This part passes a spring's push up to the linkage of a prosthetic knee, moving down and up at every step. Heights are from its top face with the knee straight.

- It slides in a PTFE-lined bush, 14 mm bore, which lies from 11.5 to 26.5 mm below.
- Travel: 10 mm down and 1.5 mm up. The housing's floor is 41 mm below, and the space under the bush is 14.4 mm wide.
- The spring, 12 mm outside, comes up from below and pushes with 60 to 120 N.
- A plastic cap, 12.5 mm across, lies on top, centred by a stem 4.08 mm across and 2.3 mm long. The stem must not touch the spring.
- A nose rubs across the cap, so there is some side force.
- No grease; moisture gets in.

Spring and guide have to share the same short length, so the plunger is a hollow piston with the spring inside it. A solid one on top of the spring would need that length twice.

It is 13.95 mm outside, a running fit in the bush, and 12.3 mm inside, clear of the 12 mm spring. The wall is then 0.8 mm, ample for 120 N. At 30 mm long, it fills the whole 15 mm of the bush both at the bottom of its travel and 1.5 mm above rest, which keeps it straight under the side force. Fully down, it stops 1 mm above the floor.

The crown is 2.5 mm thick, with a 4 mm hole through it. The cap's stem presses into that and ends 0.2 mm short of the spring.

Stainless 303 is turned from bar: it needs no coating that could wear, and gives the lined bush a smooth, rust-free partner. Small chamfers ease the skirt into the bush and over the spring.

CAD program (FreeCAD, mm):

```python
"""Plunger."""

import FreeCAD as App
import Part
from FreeCAD import Vector

LEAD_IN = 0.3
PLUNGER_D = 13.95
PLUNGER_BORE = 12.3
PLUNGER_L = 30
PLUNGER_CROWN = 2.5
CAP_STEM_D = 4


def turned(profile):
    """A solid of revolution about z from points (radius, z)."""
    points = [Vector(x, 0, z) for x, z in profile]
    face = Part.Face(Part.makePolygon(points + points[:1]))
    return face.revolve(Vector(0, 0, 0), Vector(0, 0, 1), 360)


r, bore, stem = PLUNGER_D / 2, PLUNGER_BORE / 2, CAP_STEM_D / 2

result = turned([(stem + LEAD_IN, 0), (stem, -LEAD_IN), (stem, -PLUNGER_CROWN), (bore, -PLUNGER_CROWN), (bore, LEAD_IN - PLUNGER_L), (bore + LEAD_IN, -PLUNGER_L),
               (r - LEAD_IN, -PLUNGER_L), (r, LEAD_IN - PLUNGER_L), (r, 0)])
Part.show(result)
```
